A gripper turns under its arm on an upright spindle, and must stop after 300°. The fixed stop is a block 24 mm wide on the bearing housing. Your part turns with the spindle and carries two buffers that meet the block, each when the block is 30° from the part's middle.

Datum: swivel axis and top of the spindle's flange, which is 190 mm across. The housing fills everything inside 57 mm. The block reaches from 53 to 85 mm out and starts 23 mm above the flange. Buffers: 25 mm across, 20 mm high, M6 studs 6 mm long, axis at 36 mm height. Two of the flange's M10 screws come up at (76.2, ±31.6) and stand 10 mm proud; two 8 mm dowels stand at (70, ±17).

A blow may reach 8.7 kN. 60 a year.

Buffers that meet the block squarely at 30° on either side need a wedge, with faces 32 mm behind the radius: half the block plus a buffer. It widens from 4 to 33 mm between 67 and 92 mm from the axis, and is 50 mm high, which backs the whole buffer.

A foot 12 mm thick joins it to the flange. It passes 11 mm under the block and 3 mm outside the housing. The foot is tapped M10, so it serves as the nut for the two screws. The reamed dowel holes take the blow. It passes 14 mm beside the middle between the dowels, so it also twists the foot: one dowel takes 7 kN, or 139 MPa in shear, where even soft steel bears about 240.

At the top of the foot the wedge bends with 8.7 kN x 24 mm = 0.21 kN·m, sideways and outward at once. That makes about 190 MPa at the outer corner away from the blow, which suits C45. Wedge and foot are milled from one sawn block, so there is no weld at the most loaded corner.

The part in CadQuery (millimetres):

```python
"""Swivel lug. Its origin is on the swivel's axis."""

from math import cos, radians, sin
import cadquery as cq

THREAD_PITCH = {4: 0.7, 5: 0.8, 6: 1, 8: 1.25, 10: 1.5, 12: 1.75, 16: 2, 20: 2.5, 24: 3}
LEAD_IN = 0.5


def polar(r, angle):
    return r * cos(radians(angle)), r * sin(radians(angle))


def turned_by(point, angle):
    x, y = point
    return x * cos(radians(angle)) - y * sin(radians(angle)), x * sin(radians(angle)) + y * cos(radians(angle))


def circle_of(pcd, count, first=0):
    return [polar(pcd / 2, first + 360 * k / count) for k in range(count)]


def grid(xs, ys):
    return [(x, y) for x in xs for y in ys]


def both(v):
    return -v, v


SWIVEL_SWING = 150
BUFFER_H, BUFFER_STUD, BUFFER_STUD_LENGTH = 20, 6, 6


def on_wedge(along, side):
    x, y = turned_by((along, -WEDGE_BACK), WEDGE_SPREAD)
    return x, side * y


def wedge_corners():
    return [on_wedge(along, side) for along, side in zip(WEDGE_ENDS + WEDGE_ENDS[::-1], (-1, -1, 1, 1))]


FLANGE_D = 190
FLANGE_PCD = 165
SPINDLE_FLANGE_Z = -145
LOWER_BOLTS = circle_of(FLANGE_PCD, 8, 22.5)
SWIVEL_BLOCK = (24, 56, 32)
# the wedge's faces lie so far back from two radii, and reach from end to end along them
WEDGE_SPREAD, WEDGE_BACK = 180 - SWIVEL_SWING, SWIVEL_BLOCK[0] / 2 + BUFFER_H
WEDGE_ENDS, WEDGE_BUFFER_AT = (59, 88), 75
SWIVEL_BUFFER_Z = -109
SWIVEL_LUG_H, SWIVEL_FOOT, SWIVEL_FOOT_T = 50, (60, 42), 12  # the wedge's foot is dowelled to the spindle's flange, and is the nut of two of its screws
SWIVEL_DOWEL, SWIVEL_DOWELS, SWIVEL_LUG_SCREWS = (8, 24), grid([70], both(17)), [LOWER_BOLTS[0], LOWER_BOLTS[-1]]


def swivel_foot():
    length = FLANGE_D / 2 - SWIVEL_FOOT[0]
    return (
        cq.Workplane("XY")
        .center(SWIVEL_FOOT[0] + length / 2, 0)
        .rect(length, 2 * SWIVEL_FOOT[1])
        .extrude(SWIVEL_FOOT_T)
        .edges("|Z")
        .fillet(4)
        .intersect(cq.Workplane("XY").circle(FLANGE_D / 2 - 1).extrude(SWIVEL_FOOT_T))
    )


def swivel_wedge():
    return (
        cq.Workplane("XY")
        .polyline(wedge_corners())
        .close()
        .extrude(SWIVEL_LUG_H)
        .edges("|Z")
        .fillet(1)
    )


lug = (
    swivel_foot()
    .union(swivel_wedge())
    .faces("<Z")
    .workplane(origin=(0, 0, 0))
    .pushPoints(SWIVEL_LUG_SCREWS)
    .hole(10)
    .faces("<Z")
    .workplane(origin=(0, 0, 0))
    .pushPoints(SWIVEL_DOWELS)
    .cskHole(SWIVEL_DOWEL[0], SWIVEL_DOWEL[0] + 2 * LEAD_IN, 90)
)

# A blind thread has its tap drill three pitches deeper
pitch = THREAD_PITCH[BUFFER_STUD]
depth = BUFFER_STUD_LENGTH + 2
for side in both(1):
    at = (*on_wedge(WEDGE_BUFFER_AT, side), SWIVEL_BUFFER_Z - SPINDLE_FLANGE_Z)
    along = (*polar(1, side * (WEDGE_SPREAD - 90)), 0)
    face = cq.Plane(origin=at, xDir=(0, 0, 1), normal=along)
    lug = lug.cut(cq.Workplane(face).circle(BUFFER_STUD / 2).extrude(depth))
    lug = lug.cut(cq.Workplane(face).circle((BUFFER_STUD - pitch) / 2).extrude(depth + 3 * pitch))

result = lug
```
